We need 2,000 a year of the insulating former for a 120 V magnet coil, later cast in resin. Datum: the steel yoke's inner face, on the centre leg's axis; Z points into the yoke.

- Leg: 31.75 mm in X, 50.8 mm in Y, varying by one 0.35 mm sheet; 47.6 mm long.
- Outer legs begin at X = ±31.75. Keep 2 mm clear for resin.
- Winding: 29 turns a layer, 1.32 mm over enamel, eight layers; 11.6 mm deep with bulge, plus 0.4 mm of tape.
- Leads leave toward the yoke at X = ±10, Y negative, one from the first layer.
- Live splices lie at X = ±15, Y = −33.5, Z = 1.7. The earthed yoke's side is at Y = −25.4.
- A 10 mm cord runs along Z at Y = −34.5. Its crimped ring, 12 mm across and 4 mm long, is centred at Z = 15.4 and must stay there during casting. A cable tie, 2.5 mm wide and 1 mm thick, binds the ring to the former.
- Winding temperature: up to 130 °C.

The former must insulate, stay stiff when hot and hold the cord in place, so one moulding in flame-retardant PA6-GF30 does all three, with the cable tie's help for the cord.

The bore is 32.25 × 51.8 mm at its middle, which accepts an extra sheet in the stack. It widens by 0.6° toward both ends, where two mould slides withdraw. The tube wall is 1.2 to 1.5 mm at the middle.

The flanges, 45 mm over their outer faces, leave 41.8 mm for the wire; 29 turns need 38.3 mm. They stand 12 mm above the tube, level with the tape, and clear the outer legs by 2 mm. Two 3 mm slots in the rear flange reach down to the first layer, so either lead can leave without crossing a rim.

A fence 56 mm wide and 8 mm high stands between the splices and the yoke. Behind the cord, a post carries two saddles 4.8 mm apart, which keep the 4 mm ring from sliding along Z. They are open toward −Y, so the cord can lift out until the cable tie is drawn tight between them, round the ring and the post. Fit the tie before casting. Root radii of 0.4 mm ease the corners of the post and flanges.

The model, in build123d:

```python
"""Bobbin.

The origin is at mid-length on the leg's axis: the brief's datum, the yoke's inner face, is at Z = 22.5 here.
ANCHOR_Z counts from the leg's free end.
"""

from math import radians, tan
from build123d import *

INCH = 25.4
LEG = 1.25 * INCH
WINDOW_L = 1.5 * LEG
STACK = 2 * INCH
BOBBIN_L, BOBBIN_WALL, BOBBIN_DRAFT = 45, 1.2, 0.6
LEG_PLAY, STACK_PLAY = 0.25, 0.5  # a side; the stack's height varies by a sheet
BORE_W, BORE_H = LEG + 2 * LEG_PLAY, STACK + 2 * STACK_PLAY
TUBE_Y = -BORE_H / 2 - BOBBIN_WALL
FLANGE_T, ROOT_R = 1.6, 0.4
SLOT_W, LEAD_X = 3, 10  # lead slots in the rear flange, down to the first layer
BUILD = 11.6  # the layers at 1.32 over their enamel, and a tenth for their bulge
WRAP_T = 0.4  # two layers of glass cloth tape
WINDING_L = BOBBIN_L - 2 * FLANGE_T
FLANGE_H = BUILD + WRAP_T  # the flanges stand above the bulged layers, and leave 2 mm for resin beside the outer legs
FENCE_W, FENCE_H, FENCE_T = 56, 8, 0.9
POST_T, SADDLE_H, SADDLE_GAP = 1.6, 5, 4.8  # the cord's anchor lies between the saddles
CORD_D = 10
CORD_Y = -34.5
ANCHOR_D = 12
ANCHOR_Z = 63
POST_Y = CORD_Y + ANCHOR_D / 2
ABOVE = (Align.CENTER, Align.CENTER, Align.MIN)


def rise(run, angle):
    return run * tan(radians(angle))


def crowned(width, height, radius):
    """A rounded rectangle whose long sides have draft from the bobbin's parting at Y = 0."""
    x, y = width / 2, height / 2
    crown = x + rise(y, BOBBIN_DRAFT)
    with BuildSketch() as section:
        Polygon((crown, 0), (x, y), (-x, y), (-crown, 0), (-x, -y), (x, -y), align=None)
        fillet(section.vertices().filter_by(lambda corner: abs(corner.Y) > y / 2), radius)
    return section.sketch


def tube_section(build=0):
    """The outside of the bobbin's tube, or of what is wound on it to that build."""
    wall = BOBBIN_WALL + build
    return crowned(BORE_W + 2 * wall, BORE_H + 2 * wall, wall)


def upright(width, height, front, thickness):
    """A wall on the bobbin's rear flange, with its face at Y = front and draft on its back."""
    foot, top, back = BOBBIN_L / 2, BOBBIN_L / 2 + height, front + thickness
    with BuildPart() as wall:
        with BuildSketch(Plane.YZ):
            Polygon((front, foot), (back, foot), (back - rise(height, BOBBIN_DRAFT), top), (front, top), align=None)
        extrude(amount=width / 2, both=True)
    return wall.part


flange = tube_section(FLANGE_H)
end, rim = BOBBIN_L / 2, FLANGE_H - TUBE_Y
seat = ANCHOR_Z - WINDOW_L
under_rim = WINDING_L / 2 + rise(rim, BOBBIN_DRAFT)
with BuildPart() as bobbin:
    extrude(flange, amount=end)
    with BuildSketch(Plane.YZ):
        Polygon((-rim, 0), (rim, 0), (rim, under_rim), (0, WINDING_L / 2), (-rim, under_rim), align=None)
    extrude(amount=rim, both=True, mode=Mode.SUBTRACT)
    extrude(tube_section(), amount=end)
    fillet(bobbin.edges().filter_by(lambda edge: edge.center().Z > end - 2 * FLANGE_T and edge.is_interior), ROOT_R)
    with BuildSketch():
        RectangleRounded(BORE_W, BORE_H, ROOT_R)
    extrude(amount=end, taper=-BOBBIN_DRAFT, mode=Mode.SUBTRACT)
    mirror(about=Plane.XY)
    with BuildSketch(Plane.XZ.offset(-TUBE_Y)), Locations((0, end)):  # the slots, and draft on the flange before the fence
        Rectangle(2 * rim, FLANGE_T, align=(Align.CENTER, Align.MIN))
        with GridLocations(2 * LEAD_X, 0, 2, 1):
            Rectangle(SLOT_W, FLANGE_T + ROOT_R, align=(Align.CENTER, Align.MAX))
    extrude(amount=rim, taper=-BOBBIN_DRAFT, mode=Mode.SUBTRACT)
    add(upright(FENCE_W, FENCE_H, TUBE_Y, FENCE_T))
    add(upright(ANCHOR_D, seat + SADDLE_GAP / 2 + BOBBIN_WALL, POST_Y, POST_T))
    with BuildSketch(Plane.XZ.offset(-POST_Y)):
        with Locations((0, end + seat)), GridLocations(0, SADDLE_GAP + BOBBIN_WALL, 1, 2):
            Rectangle(ANCHOR_D, BOBBIN_WALL)
    extrude(amount=SADDLE_H, taper=BOBBIN_DRAFT)
    with Locations((0, CORD_Y, end)):
        Cylinder(CORD_D / 2, BOBBIN_L, align=ABOVE, mode=Mode.SUBTRACT)
    on_post = bobbin.edges().filter_by(Axis.X).filter_by_position(Axis.Y, POST_Y - ROOT_R, POST_Y + ROOT_R)
    fillet(on_post.filter_by(lambda edge: edge.is_interior), ROOT_R)

result = bobbin.part
```
